This part closes the front of an 85 mm square stepper motor, carries its front bearing and bolts it to the machine. Measured back from the mounting face, a 32 × 10 mm ball bearing starts at 4 mm and the stator at 15 mm. The stator's toothed 50 mm bore must run true to the bearing, because the rotor has only 0.1 mm of air gap. Coil ends and their insulation fill the room from 26 to 38.6 mm radius and reach 11.6 mm forward of the stator. Four M4 tie screws on a 45 × 74.4 mm rectangle have their heads at this end, and a 4 mm pin stands 3 mm out of the stator, 38.5 mm left and 20.5 mm above the axis seen from the stator. The machine offers a 60 mm pilot bore and four M6 bolts on a 70 mm square, put in from behind. The 12 mm shaft passes through, sealed to IP41, and loads the bearing with 242 N forward and about 193 N across. 10,000 a year.

Bearing and stator must share one axis, so the lathe cuts both registers from the stator side: a 32.015 mm seat and a 49.97 mm spigot, 2 mm high. The spigot is a closed ring, so it faces every tooth of the bore. Its 0.03 mm of play there lets the two axes part by 0.015 mm as drawn, out of the 0.1 mm air gap. Six ribs tie it to the bearing boss.

At 10,000 a year I die-cast it in A380, with 2.5° on the cores and 0.5 mm of stock on the turned end faces. The flange is 10 mm thick, and behind it the corners are recessed for the M6 heads. The 59.98 mm collar enters the machine's bore by 2 mm.

The bearing's shoulder is open to 27 mm, so it touches only the outer ring, which takes the 242 N. The shaft's hole is 12.6 mm, 0.3 mm clear all round, which keeps out a 1 mm wire. Counterbores 8 mm wide and 3 mm deep sink the tie screws' heads below the mounting face. Pockets behind the flat sides give the insulation's outer ends more room.

The model, in build123d:

```python
"""Front shield."""

import functools
import math
from build123d import *

FRAME = 85
HALF = FRAME / 2
FLANGE_T, FLANGE_R = 10, 8.2
BOLT_SQUARE, BOLT_HOLE = 70, 6.5
COLLAR_D, COLLAR_H = 59.98, 2  # centring collar 60 h8
RELIEF_D, RELIEF_DEPTH = 73, 0.25
MOUTH_D, MOUTH_DEPTH = 17, 2.5  # recess round the shaft
SHAFT_GAP_D = 12.6  # narrow gap that keeps 1 mm wire and drips out
EDGE = 0.3  # chamfer on machined edges
LEAD_IN = 0.5
FLAT_END, NOTCH = 25.1, 28.6
NOTCH_SLOPE = (NOTCH - FLAT_END) / (HALF - NOTCH)
NOTCH_R, LOBE_R = 7, 4
FRONT_L = 15
DRAFT = 0.75
CORE_DRAFT = 2.5
STOCK = 0.5
CAST_R = 1
M4_CLEAR = 4.5
TIE_GRID = (45, 74.4)
TIE_SINK_D, TIE_SINK_DEPTH = 8, 3
COIL_ROOM_R, POCKET_OUT, POCKET_SIDE, POCKET_TOP = 38.7, 39.6, 23.2, 17.5
FRONT_FLOOR = 3
BOSS_D, RIB_W = 38.4, 4
SPIGOT_D, SPIGOT_BORE, SPIGOT_H, SPIGOT_RELIEF = 49.97, 45.4, 2, 0.4  # a closed ring that centres the shield on all teeth of the stator
BEARING_D = 32
SEAT_D = BEARING_D + 0.015  # H7
SHOULDER_D = 27  # the shoulder touches the outer ring only
FRONT_BEARING_AT = 4
STACK_PIN_AT = (-38.5, 20.5)
STACK_PIN_D = 4
STACK_PIN_DEPTH = 4
STACK_PIN_BOSS = 7.6
POLES = 6
UP = (Align.CENTER, Align.CENTER, Align.MIN)
DOWN = (Align.CENTER, Align.CENTER, Align.MAX)
OUT = (Align.MIN, Align.CENTER)


def polar(radius, angle):
    return radius * math.cos(math.radians(angle)), radius * math.sin(math.radians(angle))


def turned(point, angle):
    return polar(math.hypot(*point), math.degrees(math.atan2(point[1], point[0])) + angle)


def corners(grid):
    return [(sx * grid[0] / 2, sy * grid[1] / 2) for sx, sy in ((1, 1), (-1, 1), (-1, -1), (1, -1))]


def lean(height, angle):
    return height * math.tan(math.radians(angle))


def flats_at(part, z):
    """The faces of a part that lie in the plane at z."""
    return part.faces().filter_by(Plane.XY).filter_by_position(Axis.Z, z - 0.01, z + 0.01)


def rounded_polygon(points):
    """A sketch through (x, y, corner radius) points."""
    with BuildSketch() as sketch:
        Polygon(*[point[:2] for point in points], align=None)
        for x, y, radius in points:
            if radius:
                fillet(sketch.vertices().sort_by_distance((x, y, 0))[0], radius)
    return sketch.sketch


def half_section(points):
    """The half section of a turned form, through (radius, z) points."""
    with BuildSketch(Plane.XZ) as sketch:
        Polygon(*points, align=None)
    return sketch.sketch


def tapered(sketch, z, height, angle):
    """A prism that has the sketch's size at z and narrows by the draft angle over height, up or down."""
    way = (0, 0, math.copysign(1, height))
    with BuildPart() as prism:
        extrude(Pos(Z=z) * sketch, abs(height), dir=way)
        draft(faces().filter_by(Plane.XY, reverse=True), Plane((0, 0, z), z_dir=way), angle)
    return prism.part


def drilled(diameter, depth):
    """The room of a blind hole that runs from z = 0 down to depth and ends in a 140 degree point."""
    radius = diameter / 2
    with BuildPart() as hole:
        revolve(half_section([(0, 0), (0, -depth - lean(radius, 20)), (radius, -depth), (radius, 0)]), Axis.Z)
    return hole.part


@functools.cache
def body_outline(inset=0):
    corner = [(HALF, FLAT_END, LOBE_R), (NOTCH, NOTCH, NOTCH_R), (FLAT_END, HALF, LOBE_R)]
    with BuildSketch() as sketch:
        add(rounded_polygon([(*turned((x, y), angle), r) for angle in range(0, 360, 90) for x, y, r in corner]))
        if inset:
            offset(amount=-inset)
    return sketch.sketch


def coil_room(floor, top, pin):
    """The cored room for the coil ends, with a pocket behind each flat side, round the bearing boss and the stack pin's boss."""
    inner = NOTCH - 4
    wide = POCKET_SIDE + (POCKET_OUT - inner) * NOTCH_SLOPE
    with BuildPart() as room:
        with BuildSketch() as mouth:
            Circle(COIL_ROOM_R)
            with PolarLocations(0, 2):
                add(rounded_polygon([(POCKET_OUT, -POCKET_SIDE, 2), (POCKET_OUT, POCKET_SIDE, 2), (inner, wide, 0), (inner, -wide, 0)]))
            RectangleRounded(2 * POCKET_TOP, 2 * POCKET_OUT, 2)
            fillet([v for v in mouth.vertices() if abs(math.hypot(v.X, v.Y) - COIL_ROOM_R) < 0.01], 2)
            with Locations(pin):
                Circle(STACK_PIN_BOSS / 2, mode=Mode.SUBTRACT)
            fillet([v for v in mouth.vertices() if abs(math.dist((v.X, v.Y), pin) - STACK_PIN_BOSS / 2) < 0.01], 1.8)
        add(tapered(mouth.sketch, top, floor - top, CORE_DRAFT))
        add(bearing_boss(floor, top + SPIGOT_H), mode=Mode.SUBTRACT)
        fillet(flats_at(room, floor).edges(), CAST_R)
    return room.part


@functools.cache
def bearing_boss(floor, top):
    """The boss for a bearing and the spigot ring round it, tied by one rib toward each stator pole."""
    slope = lean(top - floor, CORE_DRAFT)
    with BuildSketch() as pockets:
        Circle(SPIGOT_BORE / 2 - slope)
        Circle(BOSS_D / 2, mode=Mode.SUBTRACT)
        with PolarLocations(0, POLES):
            Rectangle(HALF, RIB_W, align=OUT, mode=Mode.SUBTRACT)
        fillet(pockets.vertices(), 1.2)
    with BuildPart() as boss:
        with Locations((0, 0, floor)):
            Cone(SPIGOT_D / 2 + 0.3 + slope, SPIGOT_D / 2 + 0.3, top - floor, align=UP)
        for pocket in pockets.faces():
            add(tapered(pocket, floor, top - floor, -CORE_DRAFT), mode=Mode.SUBTRACT)
    return boss.part


def cored_seat(floor, top, diameter=SEAT_D):
    """The bearing seat as cast, with stock on its wall."""
    mouth = diameter / 2 - 0.3
    return Plane.XZ * rounded_polygon([(0, floor, 0), (mouth - lean(top - floor, CORE_DRAFT), floor, CAST_R), (mouth, top, 0), (0, top, 0)])


def register_cut(joint):
    """What the lathe takes off the stator side: the joint face and the spigot."""
    tip, spigot, root = joint + SPIGOT_H, SPIGOT_D / 2, joint - SPIGOT_RELIEF
    return half_section([(0, tip), (spigot - LEAD_IN, tip), (spigot, tip - LEAD_IN), (spigot, root), (spigot + 3, root),
                         (spigot + 3, joint), (FRAME, joint), (FRAME, tip + 2), (0, tip + 2)])


def seat_cut(floor, top):
    """The bored bearing seat with its lead-in."""
    seat = SEAT_D / 2
    return half_section([(0, floor), (seat, floor), (seat, top - LEAD_IN), (seat + LEAD_IN, top), (0, top)])


def stack_pin_hole():
    """The room of the stack pin's hole under z = 0, with its lead-in."""
    with BuildPart() as hole:
        add(drilled(STACK_PIN_D, STACK_PIN_DEPTH))
        Cone(STACK_PIN_D / 2, STACK_PIN_D / 2 + EDGE, EDGE, align=DOWN)
    return hole.part


@functools.cache
def front_shield_casting():
    top = FRONT_L + SPIGOT_H + STOCK
    with BuildPart() as casting:
        with BuildSketch(Plane.XY.offset(-STOCK)):
            RectangleRounded(FRAME, FRAME, FLANGE_R)
        extrude(amount=FLANGE_T + STOCK, taper=DRAFT)
        extrude(Pos(Z=-STOCK) * body_outline(), FRONT_L + 2 * STOCK, taper=DRAFT)
        with BuildSketch(Plane.XY.offset(-STOCK)):
            Circle(COLLAR_D / 2 + STOCK)
        extrude(amount=STOCK - COLLAR_H, taper=2 * CORE_DRAFT)
        add(coil_room(FRONT_FLOOR, FRONT_L + STOCK, STACK_PIN_AT), mode=Mode.SUBTRACT)
        add(bearing_boss(FRONT_FLOOR, top))
        revolve(cored_seat(FRONT_BEARING_AT + STOCK, top), Axis.Z, mode=Mode.SUBTRACT)
        with BuildSketch(Plane.XY.offset(FRONT_BEARING_AT + STOCK)):
            Circle(SHOULDER_D / 2)
        extrude(amount=FRONT_FLOOR - FRONT_BEARING_AT - STOCK, taper=2 * CORE_DRAFT, mode=Mode.SUBTRACT)
        # Cored holes, all drilled to size afterwards
        for grid, hole, top in (((BOLT_SQUARE, BOLT_SQUARE), BOLT_HOLE, FLANGE_T), (TIE_GRID, M4_CLEAR, FRONT_L + STOCK)):
            with Locations(*[(x, y, -STOCK) for x, y in corners(grid)]):
                Cone(hole / 2 - 0.2 - lean(top + STOCK, CORE_DRAFT), hole / 2 - 0.2, top + STOCK, align=UP, mode=Mode.SUBTRACT)
    return casting.part


collar, relief = COLLAR_D / 2, RELIEF_D / 2
with BuildPart() as shield:
    add(front_shield_casting())
    revolve(register_cut(FRONT_L), Axis.Z, mode=Mode.SUBTRACT)
    revolve(seat_cut(FRONT_BEARING_AT, FRONT_L + SPIGOT_H), Axis.Z, mode=Mode.SUBTRACT)
    with Locations((*STACK_PIN_AT, FRONT_L)):
        add(stack_pin_hole(), mode=Mode.SUBTRACT)
    # Mounting face, relief and centring collar
    revolve(half_section([(collar - EDGE, -COLLAR_H - 1), (FRAME, -COLLAR_H - 1), (FRAME, 0), (relief, 0),
                          (relief, RELIEF_DEPTH), (collar, RELIEF_DEPTH), (collar, EDGE - COLLAR_H), (collar - EDGE, -COLLAR_H)]),
            Axis.Z, mode=Mode.SUBTRACT)
    with Locations(Plane.XY.offset(-COLLAR_H).rotated((180, 0, 0))):
        CounterBoreHole(SHAFT_GAP_D / 2, MOUTH_D / 2, MOUTH_DEPTH)
    with Locations(Plane.XY.rotated((180, 0, 0))):
        with GridLocations(BOLT_SQUARE, BOLT_SQUARE, 2, 2):
            CounterSinkHole(BOLT_HOLE / 2, BOLT_HOLE / 2 + EDGE, counter_sink_angle=90)
        with GridLocations(*TIE_GRID, 2, 2):
            CounterBoreHole(M4_CLEAR / 2, TIE_SINK_D / 2, TIE_SINK_DEPTH)

result = shield.part
```
